- Carries a swinging half nut round a vise's 22.2 mm clamping screw (grooves 4.2 mm wide at the crests), turning 40° with it.
- Datum: screw axis, seen from the handle, x right, y up; lengths from the nut's middle.
- Nut: 36 mm long, on a 4 × 45 mm pin at (−11.5, 9.6). It needs flat stops at x 8 below the pin when in mesh, and at x −5 above when out.
- Drag spring: leaf 35 × 14.5 mm with 5 mm corner radii, flat seat at x 14, M3 screw 13 mm toward the handle.
- Housing pocket: 39 mm wide, 50 mm long, roof 20 mm above the axis; rear corners 8 mm radius; flat front wall 31 mm across with a 22.5 mm bore.
- The unit must give way 1.25 mm along the screw.
- Load: 5 kN from the nut to the front wall.
- Greased; 3,000 a year.

The yoke turns on the screw and passes 5 kN from the nut straight into the front wall. A sleeve does both. It is turned from free-cutting steel, 37.5 mm in diameter with a 22.4 mm bore, and its window is then milled.

The window is 36.25 mm long, 0.25 mm more than the nut, and its two floors are the nut's stops. The cheeks are 5.5 mm in front and 6.5 mm behind. Both are wider than the thread's groove, so they always ride on a crest. The front face bears on the wall with about 15 MPa.

At 48.25 mm long, and with a cone at the rear to clear the pocket's corners, the yoke floats 1.4 mm.

The pin slips through 4.1 mm in front and is pressed into 3.97 mm in the rear cheek. The spring's seat has 5 mm corner radii, which a milling cutter leaves.

The part in CadQuery (millimetres):

```python
"""Yoke. A sleeve that rides on the screw, with z = 0 in the middle of the window that takes the nut; its ends clear the pocket's corners."""

import cadquery as cq
from math import cos, radians, sin

POCKET_L = 50
M3 = 3
EDGE_BREAK = 0.5
YOKE_SWING = 40
END_PLAY = 0.25
YOKE_FLOAT = 1.75  # pocket length less yoke length; the pocket's rear corners take 0.3 of it, and the yoke gives way by the rest, so that the nut drops fully into mesh with the jaw against the work
YOKE_D, YOKE_BORE_D, CHEEK_T, CHEEK_BEVEL, YOKE_CONE = 37.5, 22.4, 5.5, (3, 1), 5
OPEN_STOP_X, SHUT_STOP_X, LEAF_SEAT_X, LEAF_SEAT_W, LEAF_SEAT_R = -5, 8, 14, 15, 5
PIVOT_AT = 15
PIN_HOLE_D = 4.1
PIN_PRESS_D = 3.97
NUT_L = 36
LEAF_L = 35
LEAF_HOLE_AT = 4.5
YOKE_L, WINDOW_L = POCKET_L - YOKE_FLOAT, NUT_L + END_PLAY
YOKE_FRONT = WINDOW_L / 2 + CHEEK_T
PIVOT = (-PIVOT_AT * cos(radians(YOKE_SWING)), PIVOT_AT * sin(radians(YOKE_SWING)))  # level with the screw when the nut is out
LEAF_SCREW_Z = LEAF_L / 2 - LEAF_HOLE_AT

r, rear, (across, along) = YOKE_D / 2, YOKE_FRONT - YOKE_L, CHEEK_BEVEL
front = cq.Workplane("XY", origin=(0, 0, YOKE_FRONT))
yoke = (
    cq.Workplane("XZ")
    .polyline([(0, rear), (r - YOKE_CONE, rear), (r, rear + YOKE_CONE), (r, YOKE_FRONT - along), (r - across, YOKE_FRONT), (0, YOKE_FRONT)])
    .close()
    .revolve(360, (0, 0, 0), (0, 1, 0))
    .copyWorkplane(front)
    .pushPoints([(0, 0)])
    .cskHole(YOKE_BORE_D, YOKE_BORE_D + 2 * EDGE_BREAK, 90)
)

# Window, whose floors stop the nut both ways, and the seat of the drag spring
for x, y in ((OPEN_STOP_X, r), (SHUT_STOP_X, LEAF_SEAT_W / 2)):
    yoke = yoke.cut(
        cq.Workplane("XY", origin=(x - YOKE_D, y - YOKE_D, 0))
        .box(YOKE_D, YOKE_D, WINDOW_L, centered=(False, False, True))
    )
leaf_seat = (
    cq.Workplane("YZ")
    .rect(LEAF_SEAT_W, WINDOW_L)
    .extrude(LEAF_SEAT_X)
    .edges("|X")
    .fillet(LEAF_SEAT_R)
)
yoke = (
    yoke.cut(leaf_seat)
    .copyWorkplane(cq.Workplane("YZ", origin=(r, 0, LEAF_SCREW_Z)))
    .pushPoints([(0, 0)])
    .hole(M3, r)
)

# The pin slips through the front cheek and is pressed into the rear one
yoke = yoke.copyWorkplane(front).pushPoints([PIVOT]).cboreHole(PIN_PRESS_D, PIN_HOLE_D, YOKE_FRONT)

result = yoke
```
